A safety scanner looks out through a slot across the nose of a cleaning robot. This part closes the slot from below and hangs the 1 kg nose skirt from the frame.

- Datum: floor under the rear axle; y is negative ahead.
- The skirt is 4 mm ABS and is bonded to the part's edge. Its outside is an oval centred at y −195: x = 436 r cos t, y = −195 + 663 r sin t, with r = 0.88(|cos t|⁵ + |sin t|⁵)^(−1/5) + 0.12.
- Two 16 mm spacers end at z 380, at x ±260, y −715, with M6 threads. Screws come from below.
- Scanner head: 56 mm across, centred at y −812; its window starts at z 386. The scanner's body below it is 80 mm wide and ends at z 373.
- Frame post: 60 mm square, centred at y −722. The frame's rails and cross member begin behind it at y −692, from z 340 to 420.
- The side skirts begin at y −714 on the same oval.
- It is fitted from the front. 200 a year.

Its top lies at z 380, against the spacers and 6 mm below the scanner's window. A flat piece is enough, cut from 4 mm ABS sheet so that it bonds to the ABS skirt with the same adhesive. Its edge follows the skirt's inside with 0.1 mm for the glue.

One notch, open at the back, lets it slide in past both obstacles. At 64 mm wide it clears the post by 2 mm a side and the scanner's head by 4 mm. It ends in 30 mm corners at y −842, 2 mm ahead of the head. Only 12 mm of sheet joins the two halves there; the bonded skirt stiffens that strip.

At the sides the sheet stops at y −722, ahead of the side skirts. Within x ±330 it runs back to −696, because the screws at −715 need material behind them. The screw holes are 6.6 mm.

The model, in FreeCAD:

```python
"""Slot shelf. Closes the scanner's slot from below and carries the nose skirt; its notch passes the scanner's head and the post.
x and y are the robot's; z = 0 is the sheet's underside, which lies 376 mm above the floor."""

import math
import FreeCAD as App
import Part
from FreeCAD import Vector

NECK_PLAN = (436, -858, 468, 5.0, 6.0)
PLAN_POINTS, CROWN = 40, 0.12
WALL = 4
BOND = 0.1
SCANNER_Y = -812
SHELF_SCREW = (260, -715)
UP = Vector(0, 0, 1)


def polar(radius, degrees):
    return radius * math.cos(math.radians(degrees)), radius * math.sin(math.radians(degrees))


def circle_of(radius, count, start=0):
    return [polar(radius, start + 360 * k / count) for k in range(count)]


def pair(x, y):
    return [(x, y), (-x, y)]


def outline(points):
    """A face through corners (u, v) or (u, v, radius)."""
    spots, runs, edges = [Vector(p[0], p[1], 0) for p in points], [], []
    for k, p in enumerate(spots):
        if len(points[k]) < 3:
            runs.append((p, None, p))
            continue
        a, b = (spots[k - 1] - p).normalize(), (spots[(k + 1) % len(spots)] - p).normalize()
        half, r = a.getAngle(b) / 2, points[k][2]
        runs.append((p + a * (r / math.tan(half)), p + (a + b).normalize() * (r / math.sin(half) - r), p + b * (r / math.tan(half))))
    for k, (first, middle, last) in enumerate(runs):
        if (first - runs[k - 1][2]).Length > 1e-6:
            edges.append(Part.LineSegment(runs[k - 1][2], first).toShape())
        if middle is not None:
            edges.append(Part.Arc(first, middle, last).toShape())
    return Part.Face(Part.Wire(edges))


def both_halves(points):
    return [*points, *((-p[0], *p[1:]) for p in reversed(points))]


def plan(z, half, nose, tail, front, rear):
    """Points round one level of the body: a full oval with a slight crown on every side."""
    points = []
    for x, y in circle_of(1, PLAN_POINTS, 90):
        n = rear if y > 0 else front
        reach = (1 - CROWN) * (abs(x) ** n + abs(y) ** n) ** (-1 / n) + CROWN
        points.append(Vector(half * reach * x, (nose + tail) / 2 + (tail - nose) / 2 * reach * y, z))
    return points


def loop(points):
    curve = Part.BSplineCurve()
    curve.interpolate(Points=points, PeriodicFlag=True, Parameters=[float(k) for k in range(len(points) + 1)])
    return Part.Wire([curve.toShape()])


def plan_face(row, out):
    points = plan(0, *row)
    return Part.Face(loop([p + (points[(k + 1) % PLAN_POINTS] - points[k - 1]).cross(UP).normalize() * out for k, p in enumerate(points)]))


def plate(face, thickness, holes=()):
    """A flat piece standing on z = 0, with round holes (diameter, places)."""
    p = face.extrude(UP * thickness)
    for d, places in holes:
        for x, y in places:
            p = p.cut(Part.makeCylinder(d / 2, thickness, Vector(x, y, 0)))
    return p


keep = outline(both_halves([(500, -900), (500, -722), (330, -722, 10), (330, -696), (32, -696), (32, SCANNER_Y - 30, 30)]))

result = plate(plan_face(NECK_PLAN, -WALL - BOND).common(keep), WALL, [(6.6, pair(*SHELF_SCREW))])
Part.show(result)
```
